Body of a quarter-turn ball shutoff at the outlet of a drinking-water assembly. Datum: the ball's centre; x towards the outlet pipe, z along the stem.

- Ball 40 mm, bored 25 mm, on a seat ring 32.9 mm across whose O-ring needs a floor at x = 17.
- Opposite end: a closing piece with M45 × 1.5 male thread, its shoulder at x = −21.
- Stem: 38.2 mm long, put in from inside. Shank 11.9 mm; 15 mm collar, stopped at z = 22.3; O-ring of 1.5 mm cord at z = 24.6.
- Packing from z = 26.8, 15 mm outside, under an M16 × 1 gland.
- Handle underside at z = 40. Two tabs hang to z = 30, 13 to 18 mm from the stem's axis, and need one 5 mm wide stop on the −x side. Torque 10 N m.
- Outlet: 1 inch NPT female, 13 mm of thread or more, its face at x = 42 or less.
- 12.1 bar, 24 bar on test; 82 °C; under 0.25 % lead.
- 10,000 a year.

A hollow body with a side bonnet at this volume is a sand casting with a core, here in lead-free phosphor bronze. Bonnet and stop rib lie on the parting, so both draw from the sand.

The mouth is bored 43.5 mm for its thread and the ball room 42 mm, which lets the stem in crosswise. The bonnet narrows at z = 22.3 to hold the collar, with a 30° ramp that leads in the stem's O-ring. The rib ends 0.5 mm under the handle, so it meets the tabs close to their roots.

The shell is 51 mm across and leaves 3 mm outside the M45 thread: 2.4 × 22.5 / 3 = 18 MPa on test.

The outlet face is at x = 37. Its socket has 14.7 mm of thread and a floor 18 mm deep, which leaves a 2 mm web behind the seat. The shut ball's thrust of 925 N bends that web to about 40 MPa. The socket is drawn straight at 32.1 mm and must be cut on the taper. An octagon of 38.5 mm takes the wrench.

CAD program (CadQuery, mm):

```python
"""Outlet shutoff."""

from math import cos, radians, tan
import cadquery as cq

STOCK = 1.5
NPT_1, PIPE_TAPER = 33.1, 1 / 16  # 1-11.5 NPT at the hand-tight plane, which is a socket's mouth
SOCKET_RUN = 16  # how far in from the mouth the taper's size is taken
NPT_1_DEEP = NPT_1 - SOCKET_RUN * PIPE_TAPER  # the socket is drawn straight, at the size that the taper has there
END_M = (45, 1.5)
GLAND_M = (16, 1)
PORT_R = 12.5
RAMP = 1 / tan(radians(30))  # length of an O-ring's lead-in for each mm that it narrows
OUTLET_L = 37
SEAM_X = -21
SHELL_R, OCTAGON_AF, OCTAGON_L = 25.5, 38.5, 11.5
NPT_DEPTH, SOCKET_DEPTH, RELIEF_R, MOUTH_R = 14.7, 18, 16.45, 16.7
BONNET_D, BONNET_Z, STOP_W, STOP_X, STOP_Z = 23, 36.5, 5, -19, 39.5
BALL_R = 20
SEAT_R = 16.5
SEAT_X = 17
STEM_BORE = 12
COLLAR_D = 15
COLLAR_Z = 22.3
PACKING_Z = (26.8, 29.3)


def minor(thread):
    """Radius of the hole in which a thread is cut."""
    return (thread[0] - thread[1]) / 2


def spin(plane, outline):
    """Revolves an outline of (along, radius) points, closed to its axis, about the plane's x."""
    profile = [(outline[0][0], 0), *outline, (outline[-1][0], 0)]
    return cq.Workplane(plane).polyline(profile).close().revolve(360, (0, 0, 0), (1, 0, 0))


def pipe_socket(mouth, way, size):
    """1 inch NPT female, from its countersunk mouth inward; in the relief a pipe has room for three and a half turns past hand tight."""
    end, floor, r = mouth + way * NPT_DEPTH, mouth + way * SOCKET_DEPTH, size / 2
    return [(mouth, MOUTH_R), (mouth + way * (MOUTH_R - r), r), (end, r), (end, RELIEF_R), (floor, RELIEF_R), (floor, PORT_R)]


SHUTOFF_BORE = [(SEAM_X, END_M[0] / 2), (-10, END_M[0] / 2), (-10, minor(END_M)), (-7, minor(END_M)), (-6, BALL_R + 1), (6, BALL_R + 1),
                (13.5, SEAT_R), (SEAT_X, SEAT_R), (SEAT_X, PORT_R)]
BONNET_RAMP = [(COLLAR_Z, STEM_BORE / 2 + 0.6), (COLLAR_Z + 0.6 * RAMP, STEM_BORE / 2)]  # leads the stem's O-ring in from the ball room
BONNET_BORE = [(BALL_R - 2, COLLAR_D / 2 + 0.3), (COLLAR_Z, COLLAR_D / 2 + 0.3), *BONNET_RAMP, (PACKING_Z[0], STEM_BORE / 2), (PACKING_Z[0], minor(GLAND_M)),
               (PACKING_Z[1], minor(GLAND_M)), (PACKING_Z[1], GLAND_M[0] / 2), (BONNET_Z, GLAND_M[0] / 2), (BONNET_Z, BONNET_D / 2 + 1), (STOP_Z, BONNET_D / 2 + 1),
               (STOP_Z, SHELL_R), (STOP_Z + 3, SHELL_R)]

neck = OCTAGON_AF / 2 - 0.2
shell = (
    cq.Workplane("XY")
    .moveTo(SEAM_X - STOCK, 0)
    .lineTo(SEAM_X - STOCK, SHELL_R)
    .lineTo(-6, SHELL_R)
    .lineTo(-5, SHELL_R - 1)
    .lineTo(7.5, SHELL_R - 1)
    .radiusArc((10.5, SHELL_R - 1.7), 6)
    .lineTo(17.5, neck + 0.7)
    .radiusArc((20.5, neck), -6)
    .lineTo(OUTLET_L + STOCK, neck)
    .lineTo(OUTLET_L + STOCK, 0)
    .close()
    .revolve(360, (0, 0, 0), (1, 0, 0))
)
bonnet = cq.Workplane("XY", origin=(0, 0, 15)).circle(BONNET_D / 2).extrude(BONNET_Z + STOCK - 15)
casting = shell.union(bonnet).edges("%BSPLINE").fillet(2)

# Spanner flats, their corners turned off at both ends
start = OUTLET_L - OCTAGON_L
chamfer = 1.2
edge = OCTAGON_AF / 2 - 0.1
corner = OCTAGON_AF / 2 / cos(radians(180 / 8)) + 0.1
octagon = (
    cq.Workplane("YZ", origin=(start, 0, 0))
    .polygon(8, OCTAGON_AF / cos(radians(180 / 8)))
    .extrude(OCTAGON_L)
    .intersect(spin("XY", [(start, edge), (start + chamfer, corner), (OUTLET_L - chamfer, corner), (OUTLET_L, edge)]))
)

# rib that stops the handle's tabs close under their roots
rib_h = STOP_Z + STOCK - SHELL_R + 3
rib_centre = (STOP_X + 9 / 2, 0, SHELL_R - 3 + rib_h / 2)
draft = STOP_W / 2 * tan(radians(3))
rib_front = cq.Workplane("XZ", origin=rib_centre).rect(9, rib_h).extrude(STOP_W / 2, taper=3)
rib_back = (
    cq.Workplane("XZ", origin=rib_centre)
    .rect(9, rib_h)
    .workplane(offset=-STOP_W / 2)
    .rect(9 - 2 * draft, rib_h - 2 * draft)
    .loft()
)

waterway = spin("XY", [(SEAM_X - 4, SHELL_R + 1), (SEAM_X, SHELL_R + 1), *SHUTOFF_BORE, *pipe_socket(OUTLET_L, -1, NPT_1_DEEP)[::-1],
                       (OUTLET_L, SHELL_R), (OUTLET_L + 4, SHELL_R)])

result = (
    casting.union(octagon)
    .union(rib_front.union(rib_back))
    .cut(waterway)
    .cut(spin("ZX", BONNET_BORE))
)
```
